Two 6001 bearings share a plain-bored housing and a 12 mm shaft in a rover's hub. Nothing in the housing sets the second bearing's depth. The part you are designing does that: the second bearing is pressed in by both rings until its inner ring meets it.

The facing sides of the inner rings must end up 15 mm apart. The rings' faces are 17.1 mm across, and beyond that sit the rubber seals, which must not be touched. A locknut then clamps the stack with about 4 kN through the inner rings. The part turns with neither hub nor seals. Sealed space, −10 to 50 °C, twenty a year.

The part is a plain tube 15 mm long, because its length alone sets the bearings apart. Turned 6061 bar is enough: after parting, the second end is faced to length, which keeps the ends parallel.

The bore is 12.2 mm, so it slides over the 12 mm shaft without locating on it. The outside is 16 mm, which stays 0.55 mm a side within the ring's face and clear of the seals.

Edges of 0.3 mm remove burrs that would tilt a ring. They leave an end face 15.4 mm across, or 69 mm². The nut's 4 kN makes 58 MPa there, about a fifth of the alloy's yield.

The model, in build123d:

```python
"""Inner spacer."""

from build123d import *

SPACER_L = 15


def sleeve_profile(bore, outside, length, edge=0.3):
    r, R = bore / 2, outside / 2
    return [(r, 0), (R - edge, 0), (R, edge), (R, length - edge), (R - edge, length), (r, length)]


INNER_SPACER = (12.2, 16, SPACER_L)  # it alone sets the bearings apart: the second one is pressed in by both rings until it meets it
profile = sleeve_profile(*INNER_SPACER)

with BuildPart() as piece:
    with BuildSketch(Plane.XZ):
        Polygon(*profile, align=None)
    revolve(axis=Axis.Z)

result = piece.part
```
